Two motor connectors must sit in the outer end of a multicopter's arm, a carbon tube of 18 mm bore. Each socket is 13.2 mm wide, 5.3 high and 11 long, with three 2 mm wires at its back on a 3.5 mm pitch; the plugs reach 2 mm into the tube. The wires are fitted first, so holder and sockets have to pass through the whole tube from its inner end and then stay put. Measured from the outer end, the tube has notches 3.5 mm wide and 3.2 mm deep, top and bottom, with round ends. A motor pod closes over that end with a 17 mm opening. In half of the arms a 1.5 mm shock cord pulls the holder inward with up to 6 N. The yearly need is 480.

It has to slide freely and then lock itself, which suits a printed PA12 part with spring fingers; 480 a year don't pay for a mould with such undercuts.

The body is 17.5 mm across, 0.5 less than the bore, and too wide for the pod's opening, so it can't come out at the front. One pocket takes both sockets, one above the other, glued in with their faces 2 mm inside. The 2 mm wall behind them has a slot for each row of wires.

Two fingers, 12 mm long and 1.2 thick, end in keys that stand 0.65 mm beyond the bore's radius. The keys are flat on top and 3 mm wide, so their corners meet the round bore first: the fingers bend in by 0.78 mm on the way through, at roughly 1.5 % strain, and spring into the notches. Each key is ramped in front and square behind, so it holds against the cord, which is knotted in an eye at the back.

The model, in FreeCAD:

```python
"""Plug holder. Holds two motor sockets in an arm's mouth, so that the plugs stand clear of the tube. It passes through the tube, and its keys spring out at the far end."""

import FreeCAD as App
import Part
from FreeCAD import Vector

TUBE_D = 20
TUBE_BORE = 18
CORD_EYE = 2.2
MOTOR_PLUG, MOTOR_SOCKET_LONG, MOTOR_POLES, HOLDER_MOUTH, HOLDER_BACK = (9, 13.2, 5.3), 11, 3.5, 2, 2  # MR30: long, wide and high
HOLDER_KEY, HOLDER_FINGER, HOLDER_EYE = (2.2, 3, 1.05), (12, 1.2, 0.7), (2.3, 4.6, 2.4)  # each finger's key springs into a notch in the arm's end
PRINT_PLAY = 0.5
WIRE_D = 2


def block(xs, ys, zs):
    return Part.makeBox(xs[1] - xs[0], ys[1] - ys[0], zs[1] - zs[0], Vector(xs[0], ys[0], zs[0]))


def flip_y(points):
    return [(a, -b) for a, b in points]


def slot(half, r, z, length):
    """A slot across y at height z, cut along x."""
    a, b = Vector(0, -half, z - r), Vector(0, half, z - r)
    c, d = Vector(0, half, z + r), Vector(0, -half, z + r)
    wire = Part.Wire([
        Part.LineSegment(a, b).toShape(),
        Part.Arc(b, Vector(0, half + r, z), c).toShape(),
        Part.LineSegment(c, d).toShape(),
        Part.Arc(d, Vector(0, -half - r, z), a).toShape(),
    ])
    return Part.Face(wire).extrude(Vector(length, 0, 0))


HOLDER_FLOOR = HOLDER_MOUTH + MOTOR_SOCKET_LONG
PLUG_ROWS = {"upper": MOTOR_PLUG[2] / 2 + 0.1, "lower": -MOTOR_PLUG[2] / 2 - 0.1}

(_, wide, high), (key, key_wide, key_high), (finger, thick, slit), (eye, eye_wide, eye_thick) = MOTOR_PLUG, HOLDER_KEY, HOLDER_FINGER, HOLDER_EYE
back, radius = HOLDER_FLOOR + HOLDER_BACK, (TUBE_BORE - PRINT_PLAY) / 2
top = radius - 0.15

part = Part.makeCylinder(radius, back, Vector(0, 0, 0), Vector(1, 0, 0))
pocket = block((0, HOLDER_FLOOR), (-wide / 2 - 0.1, wide / 2 + 0.1), (-high - 0.2, high + 0.2))
pocket = pocket.makeFillet(high / 2, [e for e in pocket.Edges if e.BoundBox.XLength > HOLDER_FLOOR / 2])
part = part.cut(pocket)
for z in PLUG_ROWS.values():
    part = part.cut(slot(MOTOR_POLES, (WIRE_D + 1) / 2, z, back))
part = part.cut(block((0, finger), (-key_wide / 2 - slit, key_wide / 2 + slit), (-TUBE_D, TUBE_D)))

side = [(0, top - thick), (0, top), (key - 0.6, top + key_high), (key, top + key_high), (key, top), (finger, top), (finger, top - thick)]
fingers = []
for points in (side, flip_y(side)):
    wire = Part.makePolygon([Vector(x, -key_wide / 2, z) for x, z in [*points, points[0]]])
    fingers.append(Part.Face(wire).extrude(Vector(0, key_wide, 0)))

# the shock cord's eye
r, low = eye_wide / 2, -eye_thick / 2
a, b = Vector(back, -r, low), Vector(back + eye, -r, low)
c, d = Vector(back + eye, r, low), Vector(back, r, low)
wire = Part.Wire([
    Part.LineSegment(a, b).toShape(),
    Part.Arc(b, Vector(back + eye + r, 0, low), c).toShape(),
    Part.LineSegment(c, d).toShape(),
    Part.LineSegment(d, a).toShape(),
])
cord_eye = Part.Face(wire).extrude(Vector(0, 0, eye_thick))
cord_eye = cord_eye.cut(Part.makeCylinder(CORD_EYE / 2, eye_thick + 2, Vector(back + eye, 0, low - 1)))

result = part.multiFuse([*fingers, cord_eye]).removeSplitter()
Part.show(result)
```
